Six arms of a drone are clamped between two plates, and this is the upper one. From the body's centre, the clamps stand at 106 mm radius, every 60° from +x. Each has four M3 screws at ±18 mm along the arm and ±19.5 mm across, an M3 stop screw in its middle, and two pegs 4.94 mm across and 1.4 mm high, 18 mm inboard and 10 mm outboard of the middle. A rotor's full thrust pushes each pair of pegs inward with 1.75 kN. Ten knurled M3 standoffs, for 4.2 mm holes, stand at (±50, ±50) mm and at 125 mm radius on the arm lines. A 34 × 22 mm receiver is taped at (0, −116) mm. Leads must rise through the middle and near (0, 100) mm. The surrounding shell's inner flats lie 134 mm out on the arm lines, each at least 62 mm wide, and its flanks 117 mm out. The yearly need is 2,000, and every gram counts in flight.

This is a flat part with many accurate holes, so it is drilled and routed from 6061-T6 sheet and anodised. A change of layout then needs no new tool.

The pegs set the thickness. Each takes half of 1.75 kN. Over the 1.1 mm of its height that is at full diameter, that is 875 / (4.94 × 1.1) = 161 MPa of bearing, which 6061-T6 stands. A sheet of 1.5 mm takes the whole 1.4 mm peg without its tip standing proud. Peg holes are 5 mm, and the screws pass through 3.4 mm holes with play, so the pegs and not the screws take the shear.

A hexagonal window, 66 mm from centre to corner, lets the leads up and leaves a closed ring through all six clamps. A rear window passes the tail's leads, and four side windows save mass. The front keeps a solid land for the receiver, with a smaller window behind it. All outline and window corners have a 3.5 mm radius, which a router bit can cut.

CAD program (build123d, mm):

```python
"""Upper plate."""

import math
from build123d import *

ARM_Z = 434                      # the arm axis above the ground; LEDGE_Z counts from it
ARM_ANGLES = (0, 60, 120, 180, 240, 300)
M3_CLEAR = 3.4
FACE_R, FACE_HALF = 137, 36      # the six flats that the arms pass through
NOSE_Y, FLANK_X, FLANK_Y = -163, 120, 74
LEDGE_Z = -30
CANOPY_SCREW_R = 125
LOWER_T = 2
UPPER_T = 1.5
CLAMP_R = 106
CLAMP_SCREW_X = 18
CLAMP_SCREW_Y = 19.5
CLAMP_SCREWS = [(x, y) for x in (-CLAMP_SCREW_X, CLAMP_SCREW_X) for y in (-CLAMP_SCREW_Y, CLAMP_SCREW_Y)]
PEG_HOLE = 5
PEGS = ((-CLAMP_SCREW_X, 0), (CLAMP_SCREW_X - 8, 0))
LOWER_WINDOW_R, LOWER_END_Y, STANDOFF_LAND = 77, 112, 6.5
PRESS_NUT_HOLE = {3: 4.2, 4: 6.4}
DECK_T, DECK_HALF, DECK_SCREW = 1.5, 58, 50
BOARD_SCREW_R = 46
LEG_LEAN = 19
LEG_Y = 62
SKID_X = 240
SKID_Z = 16
SOCKET_SCREWS = ((-31, 0), (-9, -17), (-9, 17))           # from the leg's axis
SUB = Mode.SUBTRACT
LOW = (Align.CENTER, Align.CENTER, Align.MIN)


def sin(a): return math.sin(math.radians(a))


def cos(a): return math.cos(math.radians(a))


def tan(a): return math.tan(math.radians(a))


def polar(r, a): return (r * cos(a), r * sin(a))


def swung(p, a): return (p[0] * cos(a) - p[1] * sin(a), p[0] * sin(a) + p[1] * cos(a))


def rect(x0, x1, y0, y1): return [(x0, y0), (x1, y0), (x1, y1), (x0, y1)]


def mirrored(half): return half + [(-x, y) for x, y in half[::-1] if abs(x) > 1e-6]


def area(points):
    return sum(a[0] * b[1] - a[1] * b[0] for a, b in zip(points, points[1:] + points[:1])) / 2


def inset(points, by):
    """The polygon with every side moved inward."""
    out, by = [], math.copysign(1, area(points)) * by
    for a, p, b in zip(points[-1:] + points[:-1], points, points[1:] + points[:1]):
        u, v = (Vector(p) - Vector(a)).normalized(), (Vector(b) - Vector(p)).normalized()
        k = by / (1 + u.dot(v))
        out.append((p[0] - k * (u.Y + v.Y), p[1] + k * (u.X + v.X)))
    return out


def shape(points, plane=Plane.XY, radius=0):
    """A polygon as a sketch, with rounded corners if a radius is given."""
    points = list(points)
    with BuildSketch(plane) as sketch:
        Polygon(*(points if area(points) > 0 else points[::-1]), align=None)
        if radius:
            fillet(sketch.vertices(), radius)
    return sketch.sketch


def slab(points, plane, depth, draft=0, radius=0, both=False, mode=Mode.ADD):
    """Extrudes a polygon from its plane, to the side that the depth's sign gives; the draft narrows it."""
    for way in (1, -1) if both else (math.copysign(1, depth),):
        face = shape([(u, way * v) for u, v in points], Plane(plane.origin, plane.x_dir, plane.z_dir * way), radius)
        extrude(face, abs(depth), taper=draft, mode=mode)


def outline(by=0, nose=True):
    """The body's plan at the rim, moved inward by so much."""
    flat = lambda a, *ys: [swung((FACE_R, y), a) for y in ys]
    front = [(0, NOSE_Y), *flat(-60, -FACE_HALF, 0, FACE_HALF)] if nose else flat(-60, -FACE_HALF, FACE_HALF)
    half = [*front, (FLANK_X, -FLANK_Y), (FLANK_X, -FACE_HALF - 4), *flat(0, -FACE_HALF + 3, FACE_HALF - 3), (FLANK_X, FACE_HALF + 4), (FLANK_X, FLANK_Y), *flat(60, -FACE_HALF, FACE_HALF)]
    return inset(mirrored(half), by)


def leg_x(z):
    return SKID_X - (z - SKID_Z) * tan(LEG_LEAN)


LEG_TOP_X = leg_x(ARM_Z + LEDGE_Z)
LEG_BOLTS = [(sx * (LEG_TOP_X + x), sy * LEG_Y + y) for sx in (1, -1) for sy in (1, -1) for x, y in SOCKET_SCREWS]


def on_arms(spots):
    """Points of an arm's clamp, on all six arms."""
    return [swung((CLAMP_R + x, y), a) for a in ARM_ANGLES for x, y in spots]


def quartered(points):
    return [[(sx * x, sy * y) for x, y in points] for sx in (1, -1) for sy in (1, -1)]


CLAMP_HOLES, PEG_HOLES, STOP_HOLES = on_arms(CLAMP_SCREWS), on_arms(PEGS), on_arms([(0, 0)])
BOARD_HOLES = [polar(BOARD_SCREW_R, a) for a in (30, 150, 210, 330)]
DECK_HOLES = [(x, y) for x in (-DECK_SCREW, DECK_SCREW) for y in (-DECK_SCREW, DECK_SCREW)]
CANOPY_HOLES = [polar(CANOPY_SCREW_R, a) for a in ARM_ANGLES]


def lower_outline():
    """The body's plan, cut back between the front arms and between the rear arms."""
    half = [p for p in outline(4.6, nose=False) if p[0] > 0]
    return mirrored([(20, -LOWER_END_Y), *half, (20, LOWER_END_Y)])


def lower_window():
    """A hexagon that leaves a closed ring through the clamps, with a tongue for each of the board's standoffs."""
    corner = LOWER_WINDOW_R / cos(30)
    tongue = [(corner - STANDOFF_LAND * tan(30), -STANDOFF_LAND), (BOARD_SCREW_R - STANDOFF_LAND, -STANDOFF_LAND)]
    tongue += [(x, -y) for x, y in tongue[::-1]]
    return mirrored([(0, -corner), *[swung(p, a) for a in (-30, 30) for p in tongue], (0, corner)])


PLATES = {
    "lower plate": dict(t=LOWER_T, outline=lower_outline(), windows=[lower_window()],
                        holes={PRESS_NUT_HOLE[3]: CLAMP_HOLES + BOARD_HOLES, PEG_HOLE: PEG_HOLES, PRESS_NUT_HOLE[4]: LEG_BOLTS}),
    "upper plate": dict(t=UPPER_T, outline=outline(4, nose=False), windows=[[polar(66, a) for a in ARM_ANGLES], rect(-14, 14, 88, 120), rect(-14, 14, -100, -84), *quartered([(78, 36), (108, 36), (108, 72), (92, 88), (72, 56)])],
                        holes={M3_CLEAR: CLAMP_HOLES + STOP_HOLES, PRESS_NUT_HOLE[3]: DECK_HOLES + CANOPY_HOLES, PEG_HOLE: PEG_HOLES}),
    "controller deck": dict(t=DECK_T, outline=rect(-DECK_HALF, DECK_HALF, -DECK_HALF, DECK_HALF), windows=[rect(-16, 16, -18, 18), rect(-40, 40, -53, -39), rect(-42, 46, 34, 46)],
                            holes={M3_CLEAR: DECK_HOLES}),
}
PLATE_CORNER = 3.5
name = "upper plate"

plate = PLATES[name]
with BuildPart() as part:
    slab(plate["outline"], Plane.XY, plate["t"], radius=PLATE_CORNER)
    for window in plate["windows"]:
        slab(window, Plane.XY, plate["t"], radius=PLATE_CORNER, mode=SUB)
    for d, places in plate["holes"].items():
        with Locations(*places):
            Cylinder(d / 2, plate["t"], align=LOW, mode=SUB)

result = part.part
```
